Design the swinging arm that presses an idler pulley on the back of a mower's blade belt. Datum: the pivot's centre and the deck's surface; x to the machine's left, y to its rear.

- Pivot: a hub of 32 diameter, 25 long, welded in, from 20 to 45 high.
- Pulley: at x −125, y 70. Its hub's top face is 35 high, and an M10 bolt comes up through it to a nut.
- Spring: hooks on an M10 bolt that hangs down at x 95, y −60, and pulls with 340 N toward the rear, 19 high.
- The belt presses the pulley with 267 N, 18 high.

The arm swings 8 degrees one way and 10 the other, where a fixed peg will catch its edge. In the field, a fitter must pull it off the belt from above with a 1/2 inch square drive bar. Build quantity 300 a year; wet and dusty.

Spring and belt pull on opposite ends, almost in line through the pivot, so a flat two-ended lever is enough. It lies on the pulley's hub, from 35 to 45 high, with its top flush with the pivot hub.

I cut it by laser from 10 mm S235. Strength is no issue: 34 N m beside the pivot gives about 10 MPa. The thickness gives the spring's bolt one full diameter of M10 thread in the tail, and it keeps the arm stiff against the twist from belt and spring, which both pull some 20 below it.

Each end has a radius of 13 and the pivot 24, joined by straight flanks, one of which meets the peg.

A 13 mm square hole, 55 along the tail, takes the drive bar. At full slack the spring resists with about 36 N m, or 72 N at the end of a 500 bar. Metal 12 wide remains on each side of the square. The pulley's hole is 11, for clearance.

The part in CadQuery (millimetres):

```python
"""Jockey arm. Its origin is the pivot's centre, level with the arm's underside, 35 above the deck; JOCKEY, JOCKEY_PIVOT and JOCKEY_TAIL are places on the whole machine."""

import math
import cadquery as cq

CRANK_HUB_D = 32
JOCKEY = (135, 570)
JOCKEY_PIVOT = (260, 500)
JOCKEY_TAIL = (355, 440)
JOCKEY_ARM_T = 10
JOCKEY_BOSS = (24, 13)
JOCKEY_SQUARE = 13
JOCKEY_SQUARE_AT = 55
CLEAR = {3: 3.4, 4: 4.5, 5: 5.5, 6: 6.6, 8: 9, 10: 11, 12: 13.5}


def hull(end):
    """A tapered link from the pivot's boss to the smaller boss at end."""
    big, small = JOCKEY_BOSS
    length = math.hypot(*end)
    angle = math.acos((big - small) / length)
    c, s = math.cos(angle), math.sin(angle)
    return (
        cq.Workplane("XY")
        .transformed(rotate=(0, 0, math.degrees(math.atan2(end[1], end[0]))))
        .moveTo(big * c, big * s)
        .threePointArc((-big, 0), (big * c, -big * s))
        .lineTo(length + small * c, -small * s)
        .threePointArc((length + small, 0), (length + small * c, small * s))
        .close()
        .extrude(JOCKEY_ARM_T)
    )


TAIL_TURN = math.degrees(math.atan2(JOCKEY_TAIL[1] - JOCKEY_PIVOT[1], JOCKEY_TAIL[0] - JOCKEY_PIVOT[0]))

pulley, tail = [(x - JOCKEY_PIVOT[0], y - JOCKEY_PIVOT[1]) for x, y in (JOCKEY, JOCKEY_TAIL)]

square = (
    cq.Workplane("XY")
    .transformed(rotate=(0, 0, TAIL_TURN))
    .center(JOCKEY_SQUARE_AT, 0)
    .rect(JOCKEY_SQUARE, JOCKEY_SQUARE)
    .extrude(JOCKEY_ARM_T)
    .edges("|Z")
    .fillet(1)
)

arm = (
    hull(pulley)
    .union(hull(tail))
    .cut(square)
    .faces(">Z")
    .workplane(origin=(0, 0, JOCKEY_ARM_T))
    .pushPoints([(0, 0)])
    .hole(CRANK_HUB_D + 0.3)
    .pushPoints([pulley])
    .hole(CLEAR[10])
    .pushPoints([tail])
    .hole(10)  # tapped M10
)

result = arm
```
